A pool cleaner's head is trimmed by a brittle ceramic block of 50 × 18 × 22 mm and 97 g, whose fired size varies by up to 2%, and this cup has to carry it safely through parcel drops and years in chlorinated water. The cup goes, closed end first, into a frame pocket of 58.2 × 23.2 mm, 30 mm deep, and stays there on two ridges, 16 mm long and 0.8 mm high, one on each long wall, 15 mm from the closed face. A 2 mm lid with a 0.3 mm weld ridge closes it, with a spigot of 53.85 × 18.85 mm that reaches 2.3 mm into the mouth. Yearly need: 50,000.

The block must not rattle or touch anything hard at its corners, so I bed it in elastic glue and let the cup set the glue's thickness. Two ribs, 1.4 mm thick and 9 mm apart, run along the floor and up both ends. They hold the block 0.6 mm off the floor and leave 0.6 mm at each end, which covers the 1 mm that its length can vary. They flare at the top to guide it in. The block's top then lies 24.6 mm up, about 0.8 mm below the welded lid's spigot.

The cup is moulded in ASA, which welds ultrasonically to its lid, with 2 mm walls, 58 × 23 mm outside and 27.7 mm deep. The floor's inner corners are rounded to 0.7 mm. A groove in each long side, formed by a slide, takes the pocket's ridge, and a ramp of 0.6 × 3 mm round the closed end parts the ridges on the way in.

The model, in CadQuery:

```python
"""Weight case."""

import math

import cadquery as cq

CORE_DRAFT = 0.55  # degrees, on the cup's walls, inside and outside, and on the ribs' sides
POCKET_WIDTH = 30
WEIGHT_SIZE = (58, 23)
POCKET_PLAY = 0.1
CATCH_LENGTH, CATCH_HEIGHT, CATCH_WIDTH = 16, 0.8, 2.4
CASE_WALL, LID_THICK, LID_SPIGOT, WELD_RIDGE = 2, 2, 2, 0.3
CASE_DEPTH = POCKET_WIDTH - LID_THICK - WELD_RIDGE
CASE_LEAD, CASE_LEAD_LENGTH = 0.6, 3  # the ramp round the closed end, which parts the pocket's catches under a hand's push
BALLAST_SIZE = (50, 18, 22)
BALLAST_BED, BALLAST_PLAY = 0.6, 0.6  # the glue under the block, and the room at each end for its size as fired
BALLAST_SEAT, CRADLE_THICK, CRADLE_PITCH, BED_CORNER = CASE_WALL + BALLAST_BED, 1.4, 9, 0.7


def both_sides(points):
    return points + [(x, -y) for x, y in reversed(points)]


def drafted_block(size, inset, radius, top, height, draft):
    """A rounded block that hangs from z = top and narrows downward."""
    outline = cq.Sketch().rect(*(side - 2 * inset for side in size)).vertices().fillet(radius)
    return cq.Workplane("XY", origin=(0, 0, top)).placeSketch(outline).extrude(-height, taper=draft)


def catches(wall, length, grown=0.0):
    """The two ridges that stand in from a pocket's long walls and snap into a case's grooves."""
    half = CATCH_WIDTH / 2 + grown
    return (
        cq.Workplane("YZ")
        .polyline(both_sides([(wall - CATCH_HEIGHT, half - 0.15), (wall - CATCH_HEIGHT + 0.15, half), (wall + 0.6, half)]))
        .close()
        .extrude(length / 2, both=True)
        .mirror("XZ", union=True)
    )


def case_room(size):
    room = drafted_block(size, CASE_WALL, 1, CASE_DEPTH, CASE_DEPTH - CASE_WALL, CORE_DRAFT)
    return room.faces("<Z").edges().fillet(BED_CORNER)


def case(size):
    """A cup with its closed face on z = 0."""
    draft = math.radians(CORE_DRAFT)
    lead_height = CASE_LEAD_LENGTH * math.cos(draft)
    lead_draft = math.degrees(math.atan2(CASE_LEAD + CASE_LEAD_LENGTH * math.sin(draft), lead_height))
    wall_height = CASE_DEPTH - lead_height
    inset = wall_height * math.tan(draft)
    walls = drafted_block(size, 0, 1.5, CASE_DEPTH, wall_height, CORE_DRAFT)
    lead = drafted_block(size, inset, 1.5 - inset, lead_height, lead_height, lead_draft)
    grooves = catches(size[1] / 2 + POCKET_PLAY - 0.05, CATCH_LENGTH + 1, 0.1)
    return walls.union(lead).cut(case_room(size)).cut(grooves.translate((0, 0, POCKET_WIDTH / 2)))


half, top = BALLAST_SIZE[0] / 2, CASE_DEPTH - LID_SPIGOT - 3

# Two ribs along floor and ends set the block on its bed of glue, clear of the lid's spigot
ribs = (
    cq.Workplane("XY", origin=(0, 0, CASE_WALL / 2))
    .rarray(1, CRADLE_PITCH, 1, 2)
    .rect(WEIGHT_SIZE[0] - CASE_WALL, CRADLE_THICK)
    .extrude(top, taper=CORE_DRAFT)
)
end = [(half + BALLAST_PLAY, BALLAST_SEAT), (half + BALLAST_PLAY + 0.2, top - 1.5), (half + CASE_WALL + 1, top + CASE_WALL)]
room = (
    cq.Workplane("XZ")
    .polyline(end + [(-x, z) for x, z in reversed(end)])
    .close()
    .extrude(WEIGHT_SIZE[1], both=True)
)

result = case(WEIGHT_SIZE).union(ribs.cut(room))
```
